The output shaft of a pneumatic valve actuator for damp rooms, 20,000 a year, is turned through 90 degrees by two opposed racks and passes up to 22 N m down to an 11 mm square valve stem, set straight or at 45 degrees. Heights are from the valve flange: the stem engages from 1 to 14 mm; a 25 mm seat with a split ring (4 mm high, 1 mm wall) at 4.6 and a 22 x 1.8 O-ring at 11.2; racks of module 1.25 that move 15.7 mm, from 28.8 to 51.2; a stop cam with an eight-lobed hole, 17.7 over 15.7 mm, two opposite lobes wider, from 55.5; a 14.5 mm seat with an 11 x 2 O-ring at 69.1 and a split ring (8 mm high, 1 mm wall) at 71.3; a 14 x 1 retaining ring at 81; and a VDI/VDE 3845 drive end at 100.

Nearly every feature is round, so the shaft is turned from free-cutting 11SMnPb30. It is then milled at the tip and cam seat, hobbed, broached and nickel plated against damp.

Diameters fall from bottom to top, 24.5, 23.25, 17.6, 14 and 12.7 mm, apart from the neck, so the shaft enters its housing from below. The pinion has 16 teeth on a pitch radius of 10 mm, shifted by 0.3 to avoid undercut. Below it a 17.4 mm neck, just under the tooth roots, lets the hob run out.

The socket is a double square, 11.05 mm across flats, which takes the stem at either angle. An 11.5 mm pilot hole beyond it takes the broach's chips. Where that hole ends inside the neck the shaft is weakest in torsion: 26 MPa at 22 N m.

The cam seat has eight milled scallops. Two opposite lobes are 4 degrees wider on each side, so the cam fits only in time.

The part in FreeCAD (millimetres):

```python
"""Pinion shaft."""

import FreeCAD as App
import Part
from FreeCAD import Vector
from math import acos, cos, degrees, pi, radians, sin, tan

M6 = (6, 1.0)
mouth = 0.2                               # countersink at a thread's mouth, a side
drill_angle = 140
body_h = 80
upper_seat_d, lower_seat_d = 14.5, 25     # shaft seats
ceiling_z = 66.5
recess_h = 0.3
nest_h = 0.4
module, teeth, pressure_angle, shift = 1.25, 16, 20, 0.3
pinion_backlash = 0.05
pitch_r, tooth_pitch = module * teeth / 2, pi * module
tip_r, root_r = pitch_r + module * (1 + shift), pitch_r - module * (1.25 - shift)
foot_z, shaft_top = 1, 100
lower_d, lower_top, upper_d = 24.5, 15.5, 14      # journals
neck_d, neck_r, teeth_z = 17.4, 1.2, 28           # run-out of the hob
cam_z, spline_top = 55.5, 64.6
lobes, spline_d, scallop_d, scallop_root_d = 8, 17.6, 10, 15.6    # lobed seat of the cam, whose hole clears the upper O-ring
master_shift = 4                                  # two opposite lobes are wider by so many degrees a side, so that the cam goes on in time only
scallop_angles = [(k + 0.5) * 360 / lobes + master_shift * (1, 0, 0, -1)[k % 4] for k in range(lobes)]
lower_bearing_z, lower_bearing_h, upper_bearing_z, upper_bearing_h = 4.6, 4, 71.3, 8
bearing_t = 1
bearing_play = 0.1
groove_play = 0.2                                 # beside a ring in its groove
lower_seal_root = 22
lower_seal_z = 11.2
lower_seal_w = 2.4
upper_seal_root = 11.1
upper_seal_z = 69.1
upper_seal_w = 2.6
thrust_t = 1.2
washer_t = 0.5
end_play = 0.5                                    # over the inner thrust bearing
thrust_zs = (ceiling_z - end_play - thrust_t, body_h - recess_h - nest_h)
clip_z = thrust_zs[1] + thrust_t + washer_t
clip_groove_d, clip_groove_w, clip_t = 13.4, 1.15, 1              # DIN 471 for a 14 shaft: 13.4 h11, and a width within 1.1 H13
collar_top, stem_z, stem_d, stem_chamfer = 83.5, 84.7, 12.7, 0.7
flats_af, flats_h, slot_w, slot_h = 9, 10, 4, 4                   # VDI/VDE 3845 drive
flats_break, stem_mouth = 0.4, 0.5
stem_thread, stem_drill = 14, 15.5                                # 12 of full thread and the tap's lead
socket_af, socket_corners, socket_h = 11.05, 14.6, 13.2           # ISO 5211 double square, in the middle of 11 H11
pilot_d, pilot_h, socket_lead_d = 11.5, 15.5, 15                  # room for the broach's chips, and the lead-in
shaft_break = 0.4


def slope(angle):
    return tan(radians(angle))


def polar(r, angle, z=0):
    return Vector(r * cos(radians(angle)), r * sin(radians(angle)), z)


def profile(points):
    """A closed outline on the XZ plane."""
    corners = [Vector(x, 0, z) for x, z in points]
    return Part.Face(Part.makePolygon(corners + corners[:1]))


def turned(points):
    return profile(points).revolve(Vector(0, 0, 0), Vector(0, 0, 1), 360)


def drilled(d, depth):
    """The room of a drilled hole below z = 0, with the drill's point."""
    return turned([(0, 0), (d / 2, 0), (d / 2, -depth), (0, -depth - d / 2 / slope(drill_angle / 2))])


def tap_drill(thread):
    return round(thread[0] - thread[1], 1)


def tapped(thread, length, depth=None, flat=False, sink=mouth):
    """The room of a tapped hole below z = 0: countersink, thread and, if it is blind, the rest of the drilled hole."""
    r, core = thread[0] / 2, tap_drill(thread) / 2
    point = 0 if flat else core / slope(drill_angle / 2)
    end = [(core, -length), (core, -depth), (0, -depth - point)] if depth else [(0, -length)]
    return turned([(0, 0), (r + sink, 0), (r, -sink), (r, -length), *end])


def flat_ring(inner_d, outer_d, height):
    return Part.makeCylinder(outer_d / 2, height).cut(Part.makeCylinder(inner_d / 2, height))


def pinion_outline():
    """Involute teeth; one of them points along +x."""
    base_r, alpha = pitch_r * cos(radians(pressure_angle)), radians(pressure_angle)
    thick = tooth_pitch / 2 + 2 * shift * module * tan(alpha) - pinion_backlash

    def half_angle(r):
        at = acos(base_r / r)
        return degrees(thick / (2 * pitch_r) + tan(alpha) - alpha - tan(at) + at)

    def spline(points):
        curve = Part.BSplineCurve()
        curve.interpolate(points)
        return curve.toShape()

    flank = [(r, half_angle(r)) for r in (base_r + (tip_r - base_r) * k / 5 for k in range(6))]
    step = 360 / teeth
    edges = []
    for k in range(teeth):
        rising = [polar(r, k * step - a) for r, a in flank]
        falling = [polar(r, k * step + a) for r, a in flank[::-1]]
        edges += [
            spline(rising),
            Part.Arc(rising[-1], polar(tip_r, k * step), falling[0]).toShape(),
            spline(falling),
            Part.Arc(falling[-1], polar(root_r, (k + 0.5) * step), polar(base_r, (k + 1) * step - flank[0][1])).toShape(),
        ]
    return Part.Face(Part.Wire(edges))


scallop_places = [polar((scallop_root_d + scallop_d) / 2, angle, cam_z) for angle in scallop_angles]


def double_square(height):
    square = Part.makeBox(socket_af, socket_af, height, Vector(-socket_af / 2, -socket_af / 2, 0))
    star = square.fuse(square.rotated(Vector(0, 0, 0), Vector(0, 0, 1), 45))
    return star.common(Part.makeCylinder(socket_corners / 2, height)).removeSplitter()


def shaft_outline():
    """The turned outside of the shaft, from foot to tip, without its grooves: radius, z."""
    low, up, b = lower_d / 2, upper_d / 2, shaft_break
    return [(low - b, foot_z), (low, foot_z + b), (low, lower_top - b), (low - b, lower_top), (neck_d / 2, lower_top), (neck_d / 2, teeth_z), (tip_r, teeth_z),
            (tip_r, cam_z), (spline_d / 2, cam_z), (spline_d / 2, spline_top - b), (spline_d / 2 - b, spline_top), (up, spline_top), (up, collar_top),
            (stem_d / 2, stem_z), (stem_d / 2, shaft_top - stem_chamfer), (stem_d / 2 - stem_chamfer, shaft_top)]


shaft_grooves = {      # root diameter, lower edge, width
    "lower bearing": (lower_seat_d - bearing_play - 2 * bearing_t, lower_bearing_z - groove_play / 2, lower_bearing_h + groove_play),
    "lower O-ring": (lower_seal_root, lower_seal_z - lower_seal_w / 2, lower_seal_w),
    "upper O-ring": (upper_seal_root, upper_seal_z - upper_seal_w / 2, upper_seal_w),
    "upper bearing": (upper_seat_d - bearing_play - 2 * bearing_t, upper_bearing_z - groove_play / 2, upper_bearing_h + groove_play),
    "retaining ring": (clip_groove_d, clip_z + clip_t - clip_groove_w, clip_groove_w),
}

# turned blank with its grooves
shaft = turned([(0, foot_z), *shaft_outline(), (0, shaft_top)])
neck_corners = [e for e in shaft.Edges if isinstance(e.Curve, Part.Circle) and abs(e.Curve.Radius - neck_d / 2) < 1e-4]
shaft = shaft.makeFillet(neck_r, neck_corners)
for root_d, z, width in shaft_grooves.values():
    shaft = shaft.cut(flat_ring(root_d, lower_seat_d, width).translated(Vector(0, 0, z)))

# tooth gaps
gap_h = cam_z - teeth_z + neck_r
gaps = Part.makeCylinder(lower_d / 2, gap_h).cut(pinion_outline().extrude(Vector(0, 0, gap_h)))
shaft = shaft.cut(gaps.translated(Vector(0, 0, teeth_z - neck_r)))

# scallops of the cam's seat
for place in scallop_places:
    shaft = shaft.cut(Part.makeCylinder(scallop_d / 2, spline_top - cam_z, place))

# flats, slot and thread at the tip
for side in (1, -1):
    flat = [(flats_af / 2 - flats_break, 0), (flats_af / 2, -flats_break), (flats_af / 2, -flats_h), (stem_d, -flats_h), (stem_d, 0)]
    face = profile([(side * x, shaft_top + z) for x, z in flat])
    shaft = shaft.cut(face.translated(Vector(0, -stem_d, 0)).extrude(Vector(0, 2 * stem_d, 0)))
shaft = shaft.cut(Part.makeBox(slot_w, 2 * stem_d, slot_h, Vector(-slot_w / 2, -stem_d, shaft_top - slot_h)))
shaft = shaft.cut(tapped(M6, stem_thread, stem_drill, sink=stem_mouth).translated(Vector(0, 0, shaft_top)))

# socket for the valve's stem
pilot = drilled(pilot_d, pilot_h).rotated(Vector(0, 0, 0), Vector(1, 0, 0), 180)
shaft = shaft.cut(pilot.translated(Vector(0, 0, foot_z)))
shaft = shaft.cut(double_square(socket_h).translated(Vector(0, 0, foot_z)))
shaft = shaft.cut(Part.makeCone(socket_lead_d / 2, pilot_d / 2, (socket_lead_d - pilot_d) / 2, Vector(0, 0, foot_z)))

result = shaft.removeSplitter()
Part.show(result)
```
